An operator turns this sleeve by hand to work a sample tool, with up to 1 N m. It also covers the magnets that pass the torque on, and it should weigh little. We make 60 a year.

Take its rear face as datum. Inside lies a magnet frame of Ø53.9, 35.5 mm long up to its shoulder. Around that, a steel ring of Ø58.9 reaches from 0 to 27.6 mm and must be kept from sliding forward. The frame has three M3 threads, radial, at 31.5 mm, 120° apart. Behind the datum lies an end plate of Ø62. In front, a larger sleeve of Ø69 turns independently, its face at 36 mm; the two must not rub.

It is used in room air and baked at 230 °C. Fingers slide over it, so nothing may stand out.

A light, clean handle with threads to reach only in the frame: a turned ring of 6061, anodised black. It is Ø62, flush with the end plate, and 35.5 mm long, which leaves 0.5 mm to the front sleeve.

The bore has two steps, cut in one chucking. Ø59 for the first 28 mm goes over the steel ring with a 1.5 mm wall. Ø54 for the last 7.5 mm centres on the frame. The step between them traps the steel ring with 0.4 mm of end play, so that ring needs no screws.

The front section is 4 mm thick, enough to sink three countersunk M3 heads below the surface at 31.5 mm. At 1 N m each screw takes only 1,000 / 27 / 3 = 12 N.

The part in OpenSCAD (millimetres):

```openscad
// Rear sleeve.

$fn = 192;

EDGE = 0.3;
LEAD_IN = 0.5;
SCREW_PLAY = 0.2;  // close clearance holes, ISO 273
SLEEVE_SCREW_M = 3;  // DIN 963
SLEEVE_SCREW_L = 10;
SLEEVE_SCREW_HEAD_D = 5.6;
HEAD_RIM = 0.2;
REAR_D = 62;
REAR_SLEEVE_L = 35.5;
SLEEVE_SCREW_Z = REAR_SLEEVE_L - 4;
SLEEVE_SCREW_ANGLES = [60, 180, 300];
SLEEVE_SCREW_R = REAR_D / 2 - 0.15;
SLEEVE_BORE = 59;
FRAME_SEAT_D = 54;
REAR_YOKE_SEAT_L = 28;

// Places on a circle, their z pointing outward and their x along the axis.
module radial(r, z, angles) {
    for (a = angles)
        rotate([0, 0, a]) translate([r, 0, z]) rotate([0, 90, 0]) children();
}

// A turned piece, from the (diameter, z) corners of half its section.
module turned(corners) {
    rotate_extrude() polygon([for (c = corners) [c[0] / 2, c[1]]]);
}

// The room of a clearance hole with a 90 degree seat for a head whose top lies at z = 0.
module countersunk_hole(m, head_d, depth) {
    clear = m + SCREW_PLAY;
    mouth = head_d + 2 * (HEAD_RIM + LEAD_IN);
    turned([
        [0, LEAD_IN],
        [mouth, LEAD_IN],
        [clear, LEAD_IN - (mouth - clear) / 2],
        [clear, -depth],
        [0, -depth]
    ]);
}

difference() {
    turned([
        [SLEEVE_BORE + 2 * EDGE, 0],
        [REAR_D, 0],
        [REAR_D, REAR_SLEEVE_L - EDGE],
        [REAR_D - 2 * EDGE, REAR_SLEEVE_L],
        [FRAME_SEAT_D, REAR_SLEEVE_L],
        [FRAME_SEAT_D, REAR_YOKE_SEAT_L],
        [SLEEVE_BORE, REAR_YOKE_SEAT_L],
        [SLEEVE_BORE, EDGE]
    ]);
    radial(SLEEVE_SCREW_R, SLEEVE_SCREW_Z, SLEEVE_SCREW_ANGLES)
        countersunk_hole(SLEEVE_SCREW_M, SLEEVE_SCREW_HEAD_D, SLEEVE_SCREW_L);
}
```
